- Hangs the tool-turning drive under the middle of a robot's body.
- Datum: vertical centreline, z up from the shoulder axes.
- Body: a 100 mm bore from a flat face at z 100 up to z 131. Four M6 screws come down through it on a 118 mm circle.
- Reducer: 64 mm pilot, 86 mm flange whose underside is at z 47.5, eight M4 screws from above on a 79 mm circle.
- Motor above it: 80 mm over corners. Its coupling screw, at z 93.5 and 14.5 mm beside the axis, must be reached from the back.
- Loads: 16 N m peak twist, 3.6 kg hanging (the drive, and the joint and tube below it), and up to 4 kN upward in an overrun.
- Exposed to card dust and damp cloths. 150 a year.

The seat must put the reducer on the body's centreline, so its pilot and the reducer's bore are cut in one chucking. It is turned from 6061-T6 and painted, but for its joint faces, pilot, bores and threads: the bare faces earth it to the body and the reducer, and paint would take up the pilot's play. At 150 a year a pattern for such a plain ring isn't worth keeping.

The shape is a hollow cone, 156 mm across at the top, where it needs room for M6 threads, and 126 mm at the foot. A pilot 8 mm high enters the body with 0.06 mm of play. The 90 mm bore clears the reducer's flange by 2 mm all round.

The floor under that flange is 12.5 mm thick and threaded right through for the M4 screws. An upward blow of 4 kN pulls on those eight screws with 0.5 kN each, and then presses the seat against the body.

A threaded hole in the back lines up with the coupling screw and takes a plug against dust.

The model, in build123d:

```python
"""Drive seat. The cone under the middle of the robot's body."""

import math
from types import SimpleNamespace
from build123d import *

PITCH = {3: 0.5, 4: 0.7, 5: 0.8, 6: 1, 8: 1.25, 10: 1.5}
TAP_DRILL = {3: 2.5, 4: 3.3, 5: 4.2, 6: 5, 8: 6.8, 10: 8.5}
LEAD_IN = 0.5  # chamfer at bores and spigots
PAD_Z = 100
ACCESS_M = 8
ACCESS_PITCH = 1
ACCESS_THREAD = 11
SERVO_60 = SimpleNamespace(frame=60, corner=80, pilot=50, pcd=70, screw=5, flange=7, shaft=14, out=30, stator=50, rotor=28, stack=(14, 40),
                           length=54, front=(15, 32, 9), rear=(10, 26, 8), brake=0, encoder=22, face=76)
SIZE_64 = SimpleNamespace(servo=SERVO_60, output=40, recess=20, pcd=31.5, screw=5, dowel_l=12, nose=5, pilot=64, flange=86, flange_z=19.5, flange_t=4, bolt_pcd=79, bolt=4,
                          bearing=(40, 52, 7), seats=(8, 27))
COLLET_L = 13
COLLET_BACK = 4
COLLET_SCREW_AT = 14.5
SEAT_Z, SEAT_TOP_R, SEAT_WAIST_R, SEAT_FOOT_R, SEAT_EDGE = 35, 78, 68, 63, 5
SEAT_D, SEAT_PLAY, SEAT_PILOT_L, SEAT_BORE, SEAT_PCD = 100, 0.06, 8, 90, 118
TOOL_OUTPUT_Z = 28
DOWN = (Align.CENTER, Align.CENTER, Align.MAX)


def polar(r, angle):
    return r * math.cos(math.radians(angle)), r * math.sin(math.radians(angle))


def ring(pcd, count, start=0):
    return [polar(pcd / 2, start + 360 * k / count) for k in range(count)]


def outline(*points, on=Plane.XZ):
    """A closed sketch through (u, v) points; a third number rounds that corner."""
    with BuildSketch(on) as sketch:
        Polygon(*[p[:2] for p in points], align=None)
        for u, v, r in (p for p in points if len(p) == 3):
            fillet(sketch.vertices().sort_by_distance((u, v, 0))[0], r)
    return sketch.sketch


def bore(d, depth, lead_in=0.0):
    """A flat-bottomed hole down from each current place."""
    Cylinder(d / 2, depth, align=DOWN, mode=Mode.SUBTRACT)
    if lead_in:
        Cone(d / 2, d / 2 + lead_in, lead_in, align=DOWN, mode=Mode.SUBTRACT)


def tapped(m, depth):
    """A blind thread at its major diameter, with the tap drill three pitches deeper."""
    bore(m, depth)
    bore(TAP_DRILL[m], depth + 3 * PITCH[m])


TOOL_ACCESS = Pos(COLLET_SCREW_AT, SEAT_TOP_R - 2, TOOL_OUTPUT_Z + SERVO_60.face - COLLET_BACK - COLLET_L / 2) * Rot(-90, 0, 0)  # in the back of the seat


def flange_bolts(unit):
    return ring(unit.bolt_pcd, 8, 22.5)


def access_hole(depth):
    """A fine thread for a taper plug, and the tap drill right through the wall."""
    with Locations((0, 0, 2)):
        bore(ACCESS_M, ACCESS_THREAD + 2)
    bore(ACCESS_M - ACCESS_PITCH, depth)


flange_z, top, pilot, r = TOOL_OUTPUT_Z + SIZE_64.flange_z, PAD_Z + SEAT_PILOT_L, (SEAT_D - SEAT_PLAY) / 2, SIZE_64.pilot / 2
with BuildPart() as seat:
    revolve(outline((r, SEAT_Z), (SEAT_FOOT_R, SEAT_Z), (SEAT_WAIST_R, SEAT_Z + SEAT_EDGE), (SEAT_TOP_R, PAD_Z), (pilot, PAD_Z), (pilot, top - 1), (pilot - 1, top), (SEAT_BORE / 2 + 1, top),
                    (SEAT_BORE / 2, top - 1), (SEAT_BORE / 2, flange_z), (r + LEAD_IN, flange_z), (r, flange_z - LEAD_IN)), Axis.Z)
    with Locations(*[(x, y, flange_z) for x, y in flange_bolts(SIZE_64)]):
        bore(SIZE_64.bolt, flange_z - SEAT_Z)
    with Locations(*[(x, y, PAD_Z) for x, y in ring(SEAT_PCD, 4, 45)]):
        tapped(6, 16)
    with Locations(TOOL_ACCESS):
        access_hole(SEAT_TOP_R - SEAT_BORE / 2 + 4)

result = seat.part
```
